- The shaft joins a ball screw to its thrust bearings and belt pulley.
- Datum: the front face of the bearing pair; distances run rearward.
- Screw: its shoulder is at −8 mm. A 5.98 mm journal, 6.5 mm long, points rearward from it, crossed by a 2 × 10 mm pin at −4.5 mm.
- Bearings: 8 mm bore, 0 to 12 mm. A spacer reaches 13.5 mm, then an M8 × 1 lock nut 17.5 mm.
- Pulley: 5 mm H7 bore, front stop at 21.1 mm, set screw at 25.1 mm. Its front lip, 7 mm in bore, reaches 0.33 mm ahead of the stop.
- Tail bearing: 4 mm bore, 29.8 to 32.8 mm.
- Ahead of the datum, everything stays within 16 mm diameter.
- Loads: 100 N thrust each way, 0.1 N·m, 25 N belt pull at 25.1 mm, 3,000 rpm. The nut is tightened with 2 N·m.
- Dry room, no copper or zinc; 4,000 yearly.

The seats for the bearing pair, pulley and tail bearing must run true to one another, so they are turned in one chucking, from free-cutting steel with nickel plating.

The front is a cup, 11 mm outside, with a 6 mm bore 7 mm deep for the screw's journal. A cross hole takes the pin, which carries both torque and pull. Two flats, 10 mm across, hold the shaft while the lock nut is tightened, so the 2 N·m does not pass through the pin or the balls.

The cup's rear face is the bearings' shoulder. Behind it the diameters only step down, 8, 6.5, 4.99 and 4 mm, so every part slides on from the rear. The step from 6.5 to 4.99 mm stops the pulley, and a flat 4 mm long takes its set screw.

Between the rear and tail bearings the belt bends the shaft with about 0.11 N·m. Even taken as 4.5 mm round at the flat, that is under 13 MPa.

The model, in CadQuery:

```python
"""Connecting shaft. z = 0 is the cup's front face, 8 mm ahead of the brief's datum, and z runs rearward.

Names that end in _X are stations from the front face of the actuator's body; on_shaft turns them into z.
"""

import cadquery as cq

LEAD_IN = 0.3
BODY_L = 168
REAR_SEAT = 21
JOURNAL_D = 6
HOLDER_X = BODY_L - REAR_SEAT
BEARING_BORE = 8
CUP_D, CUP_L, CUP_DEPTH, CUP_FLATS, CUP_FLAT_L = 11, 8, 7, 10, 6
PIN_D = 2
PIN_AT = 3.5
NECK_D, NECK_X = 6.5, 173.6
RACE_GRIP = 0.005
PULLEY_X, PULLEY_W = 176.7, 6.8
SHAFT_D = 5
SHAFT_PLAY = 0.01
SHAFT_FLAT = 2
SHAFT_FLAT_L = 4
FLANGE_T = 0.61
TIP_BORE = 4
TIP_W = 3
TIP_X = 184.8


def half_section(outline):
    """The sketch to revolve about z, from (diameter, z) corners."""
    return cq.Workplane("XZ").polyline([(d / 2, z) for d, z in outline]).close()


def on_shaft(x):
    return x - HOLDER_X


FRONT_FLANGE_X = PULLEY_X - FLANGE_T
SET_SCREW_X = PULLEY_X + PULLEY_W / 2
SHAFT_END_X = TIP_X + TIP_W
PULLEY_SEAT_D, TIP_SEAT_D = SHAFT_D - SHAFT_PLAY, TIP_BORE + RACE_GRIP
SHAFT_OUTLINE = [
    (CUP_D - 2 * LEAD_IN, 0), (CUP_D, LEAD_IN), (CUP_D, CUP_L), (BEARING_BORE, CUP_L),
    (BEARING_BORE, on_shaft(NECK_X) - (BEARING_BORE - NECK_D) / 2), (NECK_D, on_shaft(NECK_X)), (NECK_D, on_shaft(FRONT_FLANGE_X)),
    (PULLEY_SEAT_D, on_shaft(FRONT_FLANGE_X)), (PULLEY_SEAT_D, on_shaft(TIP_X)), (TIP_SEAT_D, on_shaft(TIP_X)),
    (TIP_SEAT_D, on_shaft(SHAFT_END_X) - LEAD_IN), (TIP_SEAT_D - 2 * LEAD_IN, on_shaft(SHAFT_END_X))]
SHAFT_CUP = [(JOURNAL_D, CUP_DEPTH), (JOURNAL_D, LEAD_IN), (JOURNAL_D + 2 * LEAD_IN, 0)]

shaft = half_section(
    [*SHAFT_OUTLINE, (0, on_shaft(SHAFT_END_X)), (0, CUP_DEPTH), *SHAFT_CUP]
).revolve(360, (0, 0, 0), (0, 1, 0))

pin_hole = cq.Workplane("XZ", origin=(0, 0, PIN_AT)).circle(PIN_D / 2).extrude(CUP_D, both=True)
shaft = shaft.cut(pin_hole)

screw_flat = cq.Workplane("XY", origin=(0, SHAFT_FLAT, on_shaft(SET_SCREW_X))).box(
    SHAFT_D, SHAFT_D, SHAFT_FLAT_L, centered=(True, False, True)
)
shaft = shaft.cut(screw_flat)

# a spanner holds these flats while the lock nut is tightened
cup_flats = (
    cq.Workplane("XY")
    .circle(CUP_D)
    .extrude(CUP_FLAT_L)
    .cut(cq.Workplane("XY").rect(CUP_FLATS, 2 * CUP_D).extrude(CUP_FLAT_L))
)
shaft = shaft.cut(cup_flats)

result = shaft
```
